- Carries 25 kg on a linear stage, joining load plate, guide block and ball nut.
- Datum: screw axis and the block's mid-length.
- Block: 40 wide, 60.4 long, top 18 below the axis; M3 threads, 3.6 deep, on a 28 square.
- Nut: 28 mm body reaching 47 in from a flange seat 32.5 behind the datum; M5 screws at 45° on a 38 circle. It must settle on the screw's line before tightening.
- Base walls: 61 apart inside, 75 outside, tops 6.5 above the axis.
- Fixed cover: 62 wide, edges 17 above the axis; crown underside at 23.5, top at 25.
- Load plate: bolts on above the cover, M5. A sensor flag fixes to either side, M3.
- Buffers strike the motor-side end at (±20.5, 0), with 1,450 N.
- Length 70, width 90 at most.
- 500 mm/s, dry air. 1,500 a year.

The load has to get out between wall and cover, through a slot 10.5 mm high. The carriage therefore has a central body, 50 mm wide, with arms 8 mm thick (6.7 mm under the cover's edges) that pass 1 mm above the walls. Wings outside the cover rise to 28 mm above the axis, 3 mm over its crown.

This section is constant, so each carriage is a 65 mm slice of 6063-T6 extrusion, milled at the block's seat, wing tops, ends and bore, then anodised.

The nut's bore is 28.5 mm, so the nut can shift 0.25 mm any way to find the screw's line. The block sits in a 4 mm deep seat with one datum flank and 0.15 mm of play on the other. Deep counterbores leave 5 mm of metal under the M3 heads.

Six M5 threads, 10 mm deep in rows 72 mm apart, take the load plate. Each wing has two M3 holes for the flag.

CAD program (FreeCAD, mm):

```python
"""Carriage.

x runs across, y away from the motor with 0 at the block's mid-length, z up from the underside of the stage's base, 42 below the screw axis.
"""

import math
import FreeCAD as App
import Part
from FreeCAD import Vector

PITCH = {3: 0.5, 4: 0.7, 5: 0.8, 6: 1}
CLEAR = {3: 3.4, 4: 4.5, 5: 5.5}
COUNTERBORE = {3: 6.5, 4: 8, 5: 9.5}
edge_break = 0.4
axis_z = 42  # the screw above the underside of the base
rail_z = 10
carriage_len = 65
carriage_w, wing_t, wing_top, wing_r = 80, 8, 70, 3
body_w, body_bottom = 50, 20
shoulder_bottom, shoulder_top, arch_r = 49.5, 57.5, 22.5
lip_groove_w, lip_groove_depth = 3.5, 1.3
load_pitch, load_thread, load_depth = 24, 5, 10
flag_pitch, flag_z, flag_depth = 9.5, 54, 6
block_grip, block_play = 5, 0.15  # metal under the heads of the block's screws; room between the 4 high shoulders of its seat
nut_bore, nut_bore_depth = 28.5, 49  # the nut finds the screw's line in it before its flange is tightened
carriage_bore = 26
block_w = 40
block_h = 14
block_pitch = 28
nut_pcd = 38
block_top = rail_z + block_h
block_sink = axis_z + arch_r - block_top - block_grip


def pairs(*points):
    """Each point and its mirror image in x."""
    return [(side * x, other) for x, other in points for side in (-1, 1)]


def corners(pcd):
    """Four holes at 45 degrees on a circle round the screw, as (x, z)."""
    half = pcd / 2 * math.sqrt(0.5)
    return pairs((half, axis_z - half), (half, axis_z + half))


nut_holes = corners(nut_pcd)
load_holes = pairs(*[((carriage_w - wing_t) / 2, k * load_pitch) for k in (-1, 0, 1)])
block_holes = pairs((block_pitch / 2, -block_pitch / 2), (block_pitch / 2, block_pitch / 2))
nut_tap = 11.5
ON_AXIS = [(0, axis_z)]


def front(y, points):
    """Places on a face that looks toward the motor, each with the direction into the metal."""
    return [(Vector(x, y, z), Vector(0, 1, 0)) for x, z in points]


def rear(y, points):
    """Places on a face that looks away from the motor, each with the direction into the metal."""
    return [(Vector(x, y, z), Vector(0, -1, 0)) for x, z in points]


def top(z, points):
    return [(Vector(x, y, z), Vector(0, 0, -1)) for x, y in points]


def drill_depth(size, depth):
    """How deep the core hole runs under a blind thread."""
    return depth + 2.5 * PITCH[size]


def tapped(size, depth, places):
    """A blind thread with its chamfer and core hole, at each of the places."""
    tools = []
    for point, into in places:
        tools += [
            Part.makeCylinder(size / 2, depth, point, into),
            Part.makeCone(size / 2 + edge_break, size / 2, edge_break, point, into),
            Part.makeCylinder((size - PITCH[size]) / 2, drill_depth(size, depth), point, into),
        ]
    return tools


def bored(d, depth, mouth, places):
    """A bore with a lead-in chamfer, at each of the places."""
    tools = []
    for point, into in places:
        tools += [
            Part.makeCylinder(d / 2, depth, point, into),
            Part.makeCone(d / 2 + mouth, d / 2, mouth, point, into),
        ]
    return tools


def symmetric(half):
    """An outline, open at the top, from the corners (x, z, radius) of its right half, listed from the bottom up."""
    points = [(-x, z, r) for x, z, r in reversed(half)] + half
    places = [Vector(x, -carriage_len / 2, z) for x, z, _ in points]
    edges = []
    last = places[0]
    for i in range(1, len(points) - 1):
        corner, radius = places[i], points[i][2]
        if not radius:
            edges.append(Part.LineSegment(last, corner).toShape())
            last = corner
            continue
        back = (places[i - 1] - corner).normalize()
        ahead = (places[i + 1] - corner).normalize()
        angle = back.getAngle(ahead) / 2
        setback = radius / math.tan(angle)
        start, end = corner + back * setback, corner + ahead * setback
        middle = corner + (back + ahead).normalize() * (radius / math.sin(angle) - radius)
        edges.append(Part.LineSegment(last, start).toShape())
        edges.append(Part.Arc(start, middle, end).toShape())
        last = end
    edges.append(Part.LineSegment(last, places[-1]).toShape())
    return edges


def guide_seat(width, play, seat, mouth):
    """The groove for the rail or its block, from the level of its seat to that of its mouth: the datum flank at -x, a lead-in on both."""
    datum, free, flank = -width / 2, width / 2 + play, mouth - math.copysign(edge_break, mouth - seat)
    points = [(datum, seat), (free, seat), (free, flank), (free + edge_break, mouth), (datum - edge_break, mouth), (datum, flank), (datum, seat)]
    return Part.Face(Part.makePolygon([Vector(x, -carriage_len / 2, z) for x, z in points]))


def carriage_section():
    side, wing = carriage_w / 2, carriage_w / 2 - wing_t
    foot = math.sqrt(arch_r**2 - (shoulder_top - axis_z)**2)  # where the arch meets the shoulders
    edges = symmetric([
        (body_w / 2, body_bottom, 1), (body_w / 2, shoulder_bottom, 2), (side, shoulder_bottom, wing_r), (side, wing_top, 0), (wing, wing_top, 0),
        (wing, shoulder_top - lip_groove_depth, 1), (wing - lip_groove_w + lip_groove_depth, shoulder_top - lip_groove_depth, 1), (wing - lip_groove_w, shoulder_top, 1),
        (foot, shoulder_top, 0),
    ])
    y = -carriage_len / 2
    arch = Part.Arc(Vector(foot, y, shoulder_top), Vector(0, y, axis_z + arch_r), Vector(-foot, y, shoulder_top))
    return Part.Face(Part.Wire(edges + [arch.toShape()]))


def flag_holes(side):
    return [(Vector(side * carriage_w / 2, y, flag_z), Vector(-side, 0, 0)) for y in (-flag_pitch / 2, flag_pitch / 2)]


along = Vector(0, carriage_len, 0)
carriage = carriage_section().extrude(along)
# the outlines of both ends and the long edges on top of the wings
broken = [
    e for e in carriage.Edges
    if abs(abs(e.CenterOfMass.y) - carriage_len / 2) < 1e-4 or abs(e.CenterOfMass.z - wing_top) < 1e-4
]
carriage = carriage.makeChamfer(edge_break, broken)
carriage = carriage.cut(guide_seat(block_w, block_play, block_top, body_bottom).extrude(along))
carriage = carriage.cut(bored(carriage_bore, carriage_len, edge_break, front(-carriage_len / 2, ON_AXIS)))
carriage = carriage.cut(bored(nut_bore, nut_bore_depth, edge_break, rear(carriage_len / 2, ON_AXIS)))
for point, into in top(axis_z + arch_r, block_holes):
    carriage = carriage.cut([
        Part.makeCylinder(CLEAR[3] / 2, axis_z + arch_r, point, into),
        Part.makeCylinder(COUNTERBORE[3] / 2, block_sink, point, into),
    ])
carriage = carriage.cut(tapped(5, nut_tap, rear(carriage_len / 2, nut_holes)))
carriage = carriage.cut(tapped(load_thread, load_depth, top(wing_top, load_holes)))
carriage = carriage.cut(tapped(3, flag_depth, flag_holes(-1) + flag_holes(1)))

result = carriage.removeSplitter()
Part.show(result)
```
